This part seats a quadcopter's motor on top of a 20 mm square arm tube. Measured from the motor's axis, the motor takes four M4 screws on a 30 mm circle, two on the tube's centre line and two beside the tube, and a retaining screw with a 5.7 mm head sits in the motor's underside on the axis and should be reachable once the seat is off the tube; two upright cheeks, 3 mm thick and free to be slotted, lie against the tube's sides, clamped by bolts 39 mm either way along it, and stay below the tube's top face within 24.9 mm of the axis. Thrust is 47.6 N upward, and the yearly need is 12,000.

Thrust tries to lift the seat off the tube, so it has to hook into the cheeks. I use a flat 3 mm plate with four tabs, each 10 mm long, centred over the clamp bolts 39 mm out, where the cheeks are held tightest. Phenolic laminate, drilled and routed, suits a flat shape; small drilled reliefs clear the tabs' roots.

The plate is 96 mm long and as wide as the tube. Two lobes, 48 mm wide at the root, reach 24.5 mm out to carry the side screws, and fit between the raised parts of the cheeks. A 12 mm hole on the axis gives access to the retaining screw.

If the tabs took all the thrust at mid-span, the moment would be 47.6 × 78 / 4 = 928 N mm. Across the holes 28.6 mm of width remains, so the stress is 928 / (28.6 × 3² / 6) = 22 MPa.

The part in CadQuery (millimetres):

```python
"""Motor plate."""

import cadquery as cq

PLATE = 3
M4_HOLE = 4.2
RELIEF_D = 1.2
RELIEF_IN = 0.3
TUBE = 20
CROSS_BOLT_S = 39
TAB_L = 10
SEAT_S, SEAT_ROOT, SEAT_TIP = 48, 24, (5, 24.5)
MOTOR_PCD = 30
SHAFT_HOLE = 12
BOTH = (1, -1)

MOTOR_SCREWS = [(MOTOR_PCD / 2, 0), (0, MOTOR_PCD / 2), (-MOTOR_PCD / 2, 0), (0, -MOTOR_PCD / 2)]

# One quarter of the outline: x, y and corner radius
quarter = [
    (SEAT_TIP[0], SEAT_TIP[1], 5),
    (SEAT_ROOT, TUBE / 2 + PLATE, 1.5),
    (SEAT_ROOT, TUBE / 2, 1.2),
    (CROSS_BOLT_S - TAB_L / 2, TUBE / 2, 0),
    (CROSS_BOLT_S - TAB_L / 2, TUBE / 2 + PLATE, 0.4),
    (CROSS_BOLT_S + TAB_L / 2, TUBE / 2 + PLATE, 0.4),
    (CROSS_BOLT_S + TAB_L / 2, TUBE / 2, 0),
    (SEAT_S, TUBE / 2, 1.5),
]
right = [(x, y) for x, y, r in quarter] + [(x, -y) for x, y, r in reversed(quarter)]
outline = right + [(-x, y) for x, y in reversed(right)]

# The reliefs at the roots of the tabs
reliefs = [
    (x + s * (TAB_L / 2 + RELIEF_IN), t * (TUBE / 2 + RELIEF_IN))
    for x in (-CROSS_BOLT_S, CROSS_BOLT_S)
    for s in BOTH
    for t in BOTH
]

plate = cq.Workplane("XY").polyline(outline).close().extrude(PLATE)

for x, y, r in quarter:
    if r > 0:
        plate = (
            plate.edges("|Z")
            .filter(lambda e: abs(abs(e.Center().x) - x) < 0.01 and abs(abs(e.Center().y) - y) < 0.01)
            .fillet(r)
        )

result = (
    plate.faces(">Z")
    .workplane(origin=(0, 0, 0))
    .pushPoints(reliefs)
    .hole(RELIEF_D)
    .pushPoints(MOTOR_SCREWS)
    .hole(M4_HOLE)
    .pushPoints([(0, 0)])
    .hole(SHAFT_HOLE)
)
```
